This is the flat hand of a small robot's right arm, used to push or support 20 g on a desk. It lies on the straight edge of a forearm plate, 1.6 mm thick, which runs 48.5 mm from the elbow to the wrist. From that edge stands a tab 17 mm wide and 6.2 mm high, centred 9.5 mm from the elbow, with a relief of 0.6 mm radius in the edge at each side of its root. The hand must not reach more than 55 mm beyond the elbow, and may extend behind it by 35 mm. The robot weighs 0.45 kg and may fall on the hand's tip. The joint is permanent, and 300 are needed a year.

Pushing 20 g takes only 0.2 N, so the fall is the hardest load. The hand is a routed plate of 1.6 mm FR4, crosswise to the forearm.

A closed slot of 17.3 × 1.9 mm fits over the tab. Reliefs at its ends clear the tab's corners, and those at the tab's root let the plate bed flat on the forearm's edge, where epoxy holds it.

The blade runs from 28 mm behind the elbow to 47.5 mm in front. It is 26 mm at its widest and tapers to 19 mm at the tip. If the robot's full weight, 4.4 N, bends the tip 29 mm beyond the slot, the 21 mm of net width there sees about 14 MPa. That is the weight at rest, and a fall strikes much harder. The laminate breaks at about 350 MPa, so the blade alone bears 25 times the weight, about 110 N. With a modulus of 22 GPa it has then bent by 5.5 mm and taken up 0.3 J, which the robot gains in a drop of just under 70 mm. Struck on its outer face, the blade is backed by the forearm's edge right to the tip. Struck on the other face, the blade can break in a higher fall, and the epoxy, which alone keeps it on the straight tab, may let go sooner. The width is chosen for the look of a hand. Whether it also stands a fall is open, and a robot must be dropped on each face of a glued hand before the 300 are made.

The part in OpenSCAD (millimetres):

```openscad
// Paddle.

$fn = 96;

T = 1.6;                    // FR4, all plates
PLAY = 0.3;                 // in slots and windows: the sheet strays by 0.16, a routed edge by 0.1
SLOT = T + PLAY;
ROUTER_R = 0.6;             // corners of a routed outline, and the reliefs in its slots
PADDLE_TAB_X = 9.5;
PADDLE_TAB_W = 17.0;
PADDLE = [[-28, 2], [-17.5, 12.5], [8, 13], [47.5, 9.5]];

// A polygon with every corner rounded as the router leaves it.
module outline(corners) {
    offset(r = ROUTER_R)
        offset(delta = -ROUTER_R)
            polygon(corners);
}

// Closed slot along x for a tab of that width, with reliefs at both ends.
module tab_slot(width) {
    square([width + PLAY, SLOT], center = true);
    for (side = [-1, 1])
        translate([side * ((width + PLAY) / 2 - ROUTER_R), 0])
            hull()
                for (y = [-SLOT / 2, SLOT / 2])
                    translate([0, y])
                        circle(r = ROUTER_R);
}

half = PADDLE;

linear_extrude(height = T)
    difference() {
        outline(concat(half, [for (i = [len(half) - 1 : -1 : 0]) [half[i][0], -half[i][1]]]));
        translate([PADDLE_TAB_X, 0])
            tab_slot(PADDLE_TAB_W);
    }
```
